A small controller slides into a power shelf on an upright metal plate, 1.52 mm thick and 71.5 mm high. It needs a guide at its lower and its upper edge, the same piece for both: 3,000 a year.

Origin: the plate's middle plane (x), the middle of the guide's length (y, forward), the floor's top face.

- The plate's lower edge runs 6.2 mm above the floor, to pass a sill. The cover's underside is 85 mm above the floor.
- Floor holes: (4.2, −51), (21.7, −59.5), (4.2, 51).
- Cover holes: (4.2, 51), (21.7, 59.5).
- Holes are countersunk on the outside for 3 mm screws, 8 mm long.
- The plate is 118 mm long and slides right out; the shelf's front wall starts at y 64.

The plate is pushed in by hand, unseen, from the front. Live 48 V parts are near, so the material must not feed a flame.

**Material:** PA6-GF30 V0, injection moulded. It meets the flame demand, and 3,000 a year carries a small mould.

**Groove:** 2.1 mm wide at its narrowest for the 1.52 mm plate, with 4 mm lips. At both ends the lips open to 3.5 mm and the floor ramps down 1 mm over 4 mm, so a plate pushed in blind finds its way.

**Height:** a 1.8 mm web stands on two 4.4 mm feet and brings the groove's floor to 6.2 mm. Feet and lips keep the walls near 1.6 mm instead of one thick block.

**Fixing:** three bosses with 2.6 mm holes take thread-forming screws. One boss sits on an arm 17.5 mm to the side, because the guide is only 5.3 mm wide and would otherwise rock. Turned over, the piece meets the cover's holes with two of its bosses. Lips and feet have 1 degree of draft.

CAD program (CadQuery, mm):

```python
"""Controller guide. The controller's guide. Its web lies on z = 0, with the groove above and the feet below."""

import math

import cadquery as cq

T = 1.52  # thickness of the plate that slides in the groove
CONTROL_X = (-210.5, -184.5)
RAIL_SCREWS = ((-205.5, 442.5), (-188, 451))
RAIL_X, RAIL_Y, RAIL_L = CONTROL_X[0] + T / 2, 391.5, 124
RAIL_BOSSES = [(x - RAIL_X, RAIL_Y - y) for x, y in RAIL_SCREWS]
RAIL_BOSSES.append((RAIL_BOSSES[0][0], -RAIL_BOSSES[0][1]))  # at the far end, for the lower guide only
RAIL_FOOT, RAIL_WEB, RAIL_LIP, RAIL_WALL, RAIL_GAP, BOSS_D = 4.4, 1.8, 4, 1.6, 2.1, 6.5
RAIL_LEAD = 4
RAIL_FLARE = 1
DRAFT = 1

inner, outer, end = RAIL_GAP / 2, RAIL_GAP / 2 + RAIL_WALL, RAIL_L / 2

# web, with an arm out to the far boss
(x0, y0), (x1, y1) = RAIL_BOSSES[:2]
arm_length = math.hypot(x1 - x0, y1 - y0)
arm_angle = math.degrees(math.atan2(y1 - y0, x1 - x0))
rail = (
    cq.Workplane("XY")
    .rect(2 * outer, RAIL_L)
    .extrude(RAIL_WEB)
    .pushPoints(RAIL_BOSSES)
    .circle(BOSS_D / 2)
    .extrude(RAIL_WEB)
    .pushPoints([((x0 + x1) / 2, (y0 + y1) / 2)])
    .slot2D(arm_length + 2 * RAIL_WALL, 2 * RAIL_WALL, arm_angle)
    .extrude(RAIL_WEB)
)

# the groove's floor is ramped at each end
ramp = (
    cq.Workplane("YZ")
    .polyline([(end - RAIL_LEAD, RAIL_WEB), (end, RAIL_WEB - RAIL_FLARE), (end, RAIL_WEB)])
    .close()
    .extrude(outer, both=True)
)
rail = rail.cut(ramp).cut(ramp.mirror("XZ"))

# lips, with a lead-in at each end
lip = (
    cq.Workplane("XY", origin=(0, 0, RAIL_WEB - RAIL_FLARE))
    .polyline([
        (outer, -end),
        (outer, end),
        (outer - 0.9, end),
        (inner, end - RAIL_LEAD),
        (inner, RAIL_LEAD - end),
        (outer - 0.9, -end),
    ])
    .close()
    .extrude(RAIL_LIP + RAIL_FLARE, taper=DRAFT)
)
rail = rail.union(lip).union(lip.mirror("YZ"))

# feet, drawn upwards and turned over
feet = (
    cq.Workplane("XY")
    .pushPoints([(-(inner + outer) / 2, 0), ((inner + outer) / 2, 0)])
    .rect(RAIL_WALL, RAIL_L)
    .extrude(RAIL_FOOT, taper=DRAFT)
    .pushPoints(RAIL_BOSSES)
    .circle(BOSS_D / 2)
    .extrude(RAIL_FOOT, taper=DRAFT)
    .mirror("XY")
)
rail = rail.union(feet)

holes = cq.Workplane("XY").pushPoints(RAIL_BOSSES).circle(2.6 / 2).extrude(RAIL_FOOT, both=True)
result = rail.cut(holes)
```
